Under the front beam of a field robot hangs a 6.5 kg battery, 195 wide, 172 long and 151 high, with its edges rounded by 6, and this part carries it. Take the middle of the beam's underside as datum. The beam is 60 mm wide and has four M6 threads at ±117.8 across and ±14 along, whose heads stand 1.5 proud. The battery's middle lies 15 ahead, and its top 7 below the beam, against a foam pad. Two pumps of 0.42 kg go on the left and right, each on two M4 screws 25 ahead, 73 and 127 below the datum. Cable clips under the beam begin 134 mm to the right, seen from the front, and other parts 178 mm to each side. Bumps reach 3 g, rain and spray get in, and 25 are made a year.

The part must hang a box from four screws and give the pumps two flat walls. One folded sheet does both without a tool of its own: 5052-H32, 4 mm thick, which bends well at a 5 mm inside radius.

The side walls stand 0.3 mm off the battery. They taper to 56 mm at the top to fit under the beam, then fold outwards into 32 mm flanges for the screws. At 3 g the 7.3 kg and the tray's own 0.9 kg pull 242 N, 121 N per flange. The battery's middle lies ahead of the front screws, so these take nearly all of it, and only the front 28 mm of each bend are counted. With 18 mm from screw to mid-wall, that is 29 MPa in the bend, where the sheet yields at 160.

Front and rear need only stop the battery from sliding, so their lips rise 27 mm above the floor. The folds stop 8 mm short of the corners, which keeps them from colliding and lets water out. The pumps' M4 threads are tapped straight into the 4 mm walls, over five turns.

The model, in OpenSCAD:

```openscad
// Battery tray. x runs across, y rearward and z up from the tray's underside, 162 below the middle of the beam's underside. The constants give heights above the ground.

$fn = 96;
eps = 0.5;

FRAME_TOP = 1210;
FRAME_H = 50;
FRAME_LOW = FRAME_TOP - FRAME_H;
BEAM_W = 60;
NUT_HEAD = 1.5;
NUT_ROW = 14;
SCREW_6 = 6.6;
TANK_LOW = 1002;
TRAY_T = 4;
TRAY_R = 5;
TRAY_FLANGE = 32;
TRAY_BOLT = 16;
BATTERY = [195, 172, 151];
BATTERY_Y = -15;
TRAY_HALF = 97.8;
TRAY_LIP = 22;
PUMP_Y = 0;
PUMP_Z = 1060;
PUMP_SCREW = [-25, 27];

TRAY_BOLTS = [for (s = [-1, 1], y = [-NUT_ROW, NUT_ROW]) [s * (TRAY_HALF + TRAY_T + TRAY_BOLT), y]];

TRAY_Z = TANK_LOW - TRAY_T;  // the tray's underside, above the ground
KNEE = TRAY_T + TRAY_R;
TRAY_WALL_H = FRAME_LOW - NUT_HEAD - TRAY_Z - 2 * KNEE;
HANGER_HALF = BEAM_W / 2 - 2;
PUMP_SCREWS = [for (s = [-1, 1]) [PUMP_SCREW[0], s * PUMP_SCREW[1]]];

half = TRAY_HALF - TRAY_R;
reach = BATTERY[1] / 2 + 0.3 - TRAY_R;
back = BATTERY_Y + reach;
front = BATTERY_Y - reach;
relief = 2 * TRAY_T;

wall_top = KNEE + TRAY_WALL_H;
tray_top = wall_top + KNEE;
hanger_end = TRAY_HALF + TRAY_T + TRAY_FLANGE;

function arc(centre, r, from, to, steps = 24) =
    [for (i = [0:steps]) let (a = from + (to - from) * i / steps) centre + r * [cos(a), sin(a)]];

// A plain flange with rounded corners at its upper end.
module flange(length, height, corner = 3) {
    hull() {
        translate([-length / 2, 0]) square([length, height - corner]);
        for (s = [-1, 1])
            translate([s * (length / 2 - corner), height - corner]) circle(corner);
    }
}

// A bent sheet: its section in x and z, drawn out along y.
module sheet(section, width) {
    rotate([90, 0, 0]) linear_extrude(width, center = true) polygon(section);
}

// The wall on +x, with the hanger folded outward at its top.
module side() {
    low = [half, KNEE];
    high = [half + KNEE + TRAY_R, wall_top];
    intersection() {
        sheet(concat(
            [[half - relief, 0]],
            arc(low, KNEE, -90, 0),
            arc(high, TRAY_R, 180, 90),
            [[hanger_end + eps, tray_top - TRAY_T], [hanger_end + eps, tray_top]],
            arc(high, KNEE, 90, 180),
            arc(low, TRAY_R, 0, -90),
            [[half - relief, TRAY_T]]
        ), 4 * reach);

        // seen from the side
        rotate([90, 0, 90]) linear_extrude(hanger_end + 2 * eps) polygon([
            [front + relief, -eps],
            [back - relief, -eps],
            [back - relief, KNEE + 100],
            [HANGER_HALF, wall_top],
            [HANGER_HALF, tray_top + eps],
            [-HANGER_HALF, tray_top + eps],
            [-HANGER_HALF, wall_top],
            [front + relief, KNEE + 100]
        ]);

        // seen from above
        translate([0, 0, -eps]) linear_extrude(tray_top + 2 * eps) {
            translate([0, -2 * reach]) square([half + KNEE + eps, 4 * reach]);
            rotate(-90) flange(2 * HANGER_HALF, hanger_end);
        }
    }
}

// The low lip at the front or back, facing +x.
module lip() {
    low = [reach, KNEE];
    top = KNEE + TRAY_LIP;
    intersection() {
        sheet(concat(
            [[reach - relief, 0]],
            arc(low, KNEE, -90, 0),
            [[reach + KNEE, top + eps], [reach + TRAY_R, top + eps]],
            arc(low, TRAY_R, 0, -90),
            [[reach - relief, TRAY_T]]
        ), 2 * half);
        rotate([90, 0, 90]) linear_extrude(reach + KNEE + eps)
            translate([0, -eps]) flange(2 * (half - relief), top + eps);
    }
}

difference() {
    union() {
        translate([-half, front, 0]) cube([2 * half, 2 * reach, TRAY_T]);
        for (m = [0, 1]) mirror([m, 0, 0]) side();
        for (s = [-1, 1]) translate([0, BATTERY_Y, 0]) rotate(s * 90) lip();
    }
    for (p = TRAY_BOLTS)
        translate([p[0], p[1], FRAME_LOW - TRAY_Z - 4 * TRAY_T])
            cylinder(d = SCREW_6, h = 4 * TRAY_T);
    for (p = PUMP_SCREWS)
        translate([0, PUMP_Y + p[0], PUMP_Z + p[1] - TRAY_Z])
            rotate([0, 90, 0]) cylinder(d = 4, h = 3 * TRAY_HALF, center = true);  // M4
}
```
